Please draw the short handle that tightens a drill clamp. It goes into the hub of an M10 clamping screw, which must pull with about 1 kN when a hand pushes with 40 N. A careless hand may push with 100 N.

The hub is 22 across. It has a flat seat 9 from the screw's axis, with an M10 thread running in from it right through the hub. The handle points outward and 20 degrees upward. Nothing may come out at the hub's far side, 20 from the seat, because fingers pass there. At the outer end goes a 32 mm ball knob with an M8 thread 14.5 deep; the ball's centre is 13 beyond its seat. Grit and coolant splashes; used for every drill. Yearly quantity 300.

An M10 screw needs about 0.2 x 10 x 1,000 = 2,000 N·mm for 1 kN, so a 40 N hand wants an arm of 50 mm. With 34 mm between the two seats I get (9 + 34 + 13) x cos 20° = 53 mm.

The body is plain 12 mm round bar in 11SMnPb30, threaded at both ends on the lathe and blackened. The 12 mm gives a shoulder for each thread to lock against. The M10 end is 16 long and stops 4 short of the hub's far side. The M8 end is 13, so the knob seats before the thread bottoms.

The weakest section is the relief behind the M10 thread, 7.75 across. There 40 N at 50 mm makes 2,000 / 45.7 = 44 MPa, and 100 N makes 109 MPa, which this steel takes.

The part in FreeCAD (millimetres):

```python
"""Clamp lever."""

import FreeCAD as App
import Part
from FreeCAD import Vector

HANDLE_D = 12
HANDLE_L = 34
PITCH = {3: 0.5, 4: 0.7, 5: 0.8, 6: 1, 8: 1.25, 10: 1.5, 12: 1.75, 16: 2}


def thread(m, root, tip):
    """A threaded end with a relief at its shoulder and a chamfer at its tip."""
    p, way = PITCH[m], 1 if tip > root else -1
    core, start = m / 2 - 0.75 * p, root + way * max(2 * p, 2)
    end = tip - way * 0.75 * p
    axis = Vector(0, 0, way)
    relief = Part.makeCylinder(core, abs(start - root), Vector(0, 0, root), axis)
    shank = Part.makeCylinder(m / 2, abs(end - start), Vector(0, 0, start), axis)
    chamfer = Part.makeCone(m / 2, core, abs(tip - end), Vector(0, 0, end), axis)
    return relief.fuse(shank).fuse(chamfer)


HANDLE_ENDS = (-16, HANDLE_L + 13)

lever = (
    Part.makeCylinder(HANDLE_D / 2, HANDLE_L)
    .fuse(thread(10, 0, HANDLE_ENDS[0]))
    .fuse(thread(8, HANDLE_L, HANDLE_ENDS[1]))
    .removeSplitter()
)

result = lever
Part.show(result)
```
